The robot's runner arm ends in a small flange, and I want a cross-bar under it that carries the sprue gripper and leaves places for more grippers.

Datum is the bar's top face, on the arm's axis. The flange above is 76 × 30 mm and 10 thick, with holes for M6 at x = ±29. Below hangs an air cylinder, 47 mm square and 54 long, with through holes on a 32.5 mm square. It shuts the gripper by pushing its rod down with 364 N. The gripper body hangs under it on an adapter with M4 threads, 10 mm thick, and the same screws must hold all three together. An air hose and a signal cable come down at x = 50.

Extra grippers go up to 110 mm each side. The total load is 3 kg, wherever it hangs. 60 a year.

Strength is no issue. 3 kg at 110 mm is 3.2 N m, which stresses a 36 × 25 bar by about 1 MPa, even through the cable hole. Screws set the height instead.

I mill it from aluminium, 256 mm long. Two M6 threads take the flange. Four M4 × 70 screws drop in from above, with their heads sunk 18 mm. That leaves 7 mm of bar under the heads. With the 54 mm cylinder, 9 mm of thread reaches into the adapter.

At 36 mm wide, the bar is too narrow to enclose those four holes, so they and their counterbores break out through its sides. Each head loses nearly a third of its seat, which I accept: the cylinder's push and the 3 kg together pull on each screw with only about 100 N.

An 11 mm hole at x = 50 passes the lines. Holes for M6 at ±75 and ±110 take further grippers.

The model, in build123d:

```python
"""Gripper bar. The origin is on the arm's axis, on top of the flange, 10 above the bar's top face."""

import math
from collections import namedtuple
from build123d import *

X, Y, Z = Vector(1, 0, 0), Vector(0, 1, 0), Vector(0, 0, 1)
CUT = Mode.SUBTRACT
PITCH = {3: 0.5, 4: 0.7, 5: 0.8, 6: 1, 8: 1.25, 10: 1.5, 12: 1.75, 16: 2, 20: 2.5}  # ISO 261, coarse
CLEARANCE = {3: 3.4, 4: 4.5, 5: 5.5, 6: 6.6, 8: 9, 10: 11, 12: 13.5, 16: 17.5, 20: 22}  # ISO 273, medium
COUNTERBORE = {3: 6.5, 4: 8.2, 5: 9.5, 6: 11, 8: 14.5, 10: 17.5, 12: 19.5}
Screws = namedtuple("Screws", "m length grip way points head", defaults=["Cap"])


def frame(origin, z=Z, x=None):
    return Location(Plane(origin=origin, x_dir=x or (Y if abs(z.X) > 0.9 else X), z_dir=z))


def grid(xs, ys, zs):
    xs, ys, zs = (v if hasattr(v, "__iter__") else [v] for v in (xs, ys, zs))
    return [Vector(x, y, z) for x in xs for y in ys for z in zs]


def both(half, middle=0):
    return (middle - half, middle + half)


AirCylinder = namedtuple("AirCylinder", "bore spring side long holes m rod rod_m shoulder cap port")
GRIP_CYLINDER = AirCylinder(32, 30, 47, 54, 32.5, 6, 12, 8, 7, 14, 9.7)
FLANGE_T, BAR = 10, (256, 36, 25)
BAR_SCREWS = Screws(6, 20, FLANGE_T, Z, grid(both(29), 0, -FLANGE_T))
GRIP_FACE = -FLANGE_T - BAR[2] - GRIP_CYLINDER.long
ADAPTER_SCREWS = Screws(4, 70, 61, Z, grid(both(GRIP_CYLINDER.holes / 2), both(GRIP_CYLINDER.holes / 2), GRIP_FACE))
BAR_HOLE_X = 50  # the gripper's lines pass its bar here
LOW = (Align.CENTER, Align.CENTER, Align.MIN)


def block(xs, ys, zs, mode=Mode.ADD):
    with Locations([(sum(xs) / 2, sum(ys) / 2, sum(zs) / 2)]):
        Box(*(abs(b - a) for a, b in (xs, ys, zs)), mode=mode)


def rounds(points, way, d, length, mode=Mode.ADD):
    with Locations([frame(p, way) for p in points]):
        Cylinder(d / 2, length, align=LOW, mode=mode)


def holes(points, way, d, depth):
    rounds(points, way, d, depth, CUT)


def drilled(points, way, d, depth):
    """Blind holes that end in the drill's point."""
    holes(points, way, d, depth)
    with Locations([frame(Vector(p) + way * depth, way) for p in points]):
        Cone(d / 2, 0, 0.3 * d, align=LOW, mode=CUT)


def tapped(points, way, m, depth, pitch=None):
    """Blind threads, with the tap drill three pitches deeper."""
    pitch = pitch or PITCH[m]
    holes(points, way, m, depth)
    drilled(points, way, round(m - pitch + 0.01, 1), depth + 3 * pitch)


def tap(*sets, wall=None):
    """The threads for sets of screws: blind, or through a wall."""
    for s in sets:
        if wall:
            holes(s.points, -s.way, s.m, wall)
        else:
            tapped(s.points, -s.way, s.m, math.ceil(s.length - s.grip + 1.5 * PITCH[s.m]))


def clear(*sets, sink=0):
    """Clearance holes for sets of screws, counterbored by sink."""
    for s in sets:
        holes(s.points, s.way, CLEARANCE[s.m], s.grip)
        if sink:
            holes([p + s.way * s.grip for p in s.points], s.way, COUNTERBORE[s.m], sink)


with BuildPart() as bar:
    block(both(BAR[0] / 2), both(BAR[1] / 2), (-FLANGE_T - BAR[2], -FLANGE_T))
    tap(BAR_SCREWS)
    clear(ADAPTER_SCREWS, sink=BAR[2])
    holes(grid(BAR_HOLE_X, 0, -FLANGE_T), -Z, 11, BAR[2])
    holes(grid((-110, -75, 75, 110), 0, -FLANGE_T), -Z, CLEARANCE[6], BAR[2])  # for further grippers

result = bar.part
```
